A canister of peroxide is weighed on a single-point load cell, which stands in a thin spill tray. The tray's 1.5 mm floor gives under load. We need a base between tray and cell that doesn't.

Take the middle of the cell as datum. Two M5 screws hold the cell's fixed end, 53 mm to the left and 7.5 to front and rear. Four M6 stop screws, at 66 by 42 in every quadrant, protect the cell: their heads stand 0.5 below the weighing pan, and that gap must hold.

Up to 245 N goes through the cell. When a canister is dropped in, one stop may take 500 N.

The tray is 257 × 133 inside, and the cell's middle lies 28 left of its centre and 2 behind it. The cell's underside may be up to 15 above the floor. Spilt peroxide must still run off, by a 16 mm drain in the floor, 88 to the right of the datum and 33 to the front. 120 a year.

Cell and stops share one plate, so whatever the tray's floor does, they move together and the 0.5 mm gaps stay as set, but for the plate's own bend.

It is laser-cut from 10 mm stainless, which stands the peroxide and can be welded into a stainless tray. The thickness lets the M5 and M6 holes be tapped straight through, with no nuts underneath.

The shape is an H: a spine 40 wide under the cell, and a 20 mm arm at each end that reaches the stops. It measures 152 × 104, which leaves tray floor free all round for liquid to drain, and 4 mm between the right arm and the drain. The inner corners are rounded to 10.

With 500 N on one stop, 22 mm out from the spine, the arm sees 11 N m, or 33 MPa. It bends by less than 0.01 mm, which is nothing against the gap.

The spine gives more. With 245 N over the cell's middle, and the tray bearing the plate only at its arms, each arm takes 122.5 N. The right one is 119 mm from the cell's screws, so the spine sees 14.6 N m, or 22 MPa, and the right-hand stops come 0.1 mm nearer the pan. The cell itself gives 0.4 mm at 196 N, so the pan lands on them at about 200 N instead of 245. On the left it lands sooner, for the pan is held only at its right end and bends too: a full canister, 60 N or so, closes half the gap there, and about 120 N closes it all. Both are on the cell's safe side, and the lower is still twice a full canister.

CAD program (OpenSCAD, mm):

```openscad
// Cell foot. One stiff plate under the load cell and its four overload stops, so that the tray's give leaves their gaps alone.

$fn = 96;
eps = 0.01;

BOTH = [1, -1];
CELL_HOLES = [106, 15];  // single-point load cell: it gives 0.4 at its 196 N, and bears 294 N
CELL_FOOT_T = 10;
CELL_FOOT_SPINE = 40;
CELL_FOOT_ARM = 20;
OVERLOAD_PITCH = [132, 84];

// Four places about the origin.
function grid(dx, dy) = [for (sx = BOTH, sy = BOTH) [sx * dx / 2, sy * dy / 2]];

CELL_SCREWS = [for (s = BOTH) [-CELL_HOLES[0] / 2, s * CELL_HOLES[1] / 2]];
OVERLOAD_NUTS = grid(OVERLOAD_PITCH[0], OVERLOAD_PITCH[1]);

// Holes under the screws.
module pierce(screws, d, depth = 10) {
    for (screw = screws)
        translate([screw[0], screw[1], -depth - eps])
            cylinder(d = d, h = depth + 2 * eps);
}

module arm() {
    hull()
        for (s = BOTH)
            translate([0, s * OVERLOAD_PITCH[1] / 2])
                circle(d = CELL_FOOT_ARM);
}

module outline() {
    // fillets where the spine meets the arms
    offset(r = -CELL_FOOT_T) offset(delta = CELL_FOOT_T) {
        square([OVERLOAD_PITCH[0], CELL_FOOT_SPINE], center = true);
        for (s = BOTH)
            translate([s * OVERLOAD_PITCH[0] / 2, 0])
                arm();
    }
}

module foot() {
    difference() {
        translate([0, 0, -CELL_FOOT_T])
            linear_extrude(height = CELL_FOOT_T)
                outline();
        pierce(CELL_SCREWS, 5, CELL_FOOT_T);
        pierce(OVERLOAD_NUTS, 6, CELL_FOOT_T);
    }
}

foot();
```
